- Passes the push of a wave spring to the outer ring of a ball bearing, and limits how far the shaft can rise if air rushes into the pump.
- Datum: upper face of the bearing's outer ring, z = 0. That face runs from 28 to 34.4 mm in diameter.
- Round it: a sleeve bored 35.02 mm, with a shoulder at z = 5 that leaves a 25 mm hole.
- Inside it: a 22 mm tube turning at 30,000 rpm.
- Spring: 27.8 mm inside, 34.6 mm outside, 2 mm high when fitted; its upper side bears on the shoulder.
- Spring force 127 N. In an inrush, at most 4.7 kN for a moment (1 bar over the 244 mm rotor).
- Allowed rise: 0.1 to 0.3 mm.
- Vacuum, with bearing grease nearby. 400 a year.

Two jobs fit in one L-shaped section, turned from stainless 304.

The flange is 3 mm thick and fills the height between bearing and spring: 5 − 2 = 3 mm. At 34.92 mm outside it slides in the sleeve with 0.05 mm all round. So short a flange could still tilt in that bore; the spring keeps it flat on the bearing.

The collar is the stop. It stands inside the spring, 27 mm across, and ends at z = 4.8. The shaft can therefore rise 0.2 mm before metal meets the shoulder, and the spring is never crushed flat. Between 25 and 27 mm the collar has 82 mm² of face, so 4.7 kN presses it with 57 MPa. The bearing pushes only from 28 mm outward, so the ring also rolls, until it bears on the two edges that lie nearest each other. With 1 mm between them in radius, broken edges allowed for, the moment is 4700 × 1 / 2π = 750 N·mm, which puts about 120 MPa of hoop stress into the collar's top. Both stay below the yield of 304, about 205 MPa.

The 25 mm bore leaves 1.5 mm round the spinning tube. The sleeve keeps the spring centred, with 0.21 mm of play all round; the collar stands 0.4 mm inside the spring and does not touch it.

The part in OpenSCAD (millimetres):

```openscad
// Thrust ring.

$fn = 96;

PLAY = 0.04;  // the flange's radius is this much less than the bearing's
BEARING_R = 17.5;
THRUST_T = 3;
SPRING_H = 2;
SPRING_IN_R = 13.9;
LIFT = 0.2;
SLEEVE_IN_R = 12.5;
THRUST_H = THRUST_T + SPRING_H - LIFT;
THRUST_OUT = [
    [BEARING_R - PLAY, 0],
    [BEARING_R - PLAY, THRUST_T],
    [SPRING_IN_R - 0.4, THRUST_T],
    [SPRING_IN_R - 0.4, THRUST_H]
];
THRUST_IN = [[SLEEVE_IN_R, THRUST_H], [SLEEVE_IN_R, 0]];

rotate_extrude()
    polygon(concat(THRUST_OUT, THRUST_IN));
```
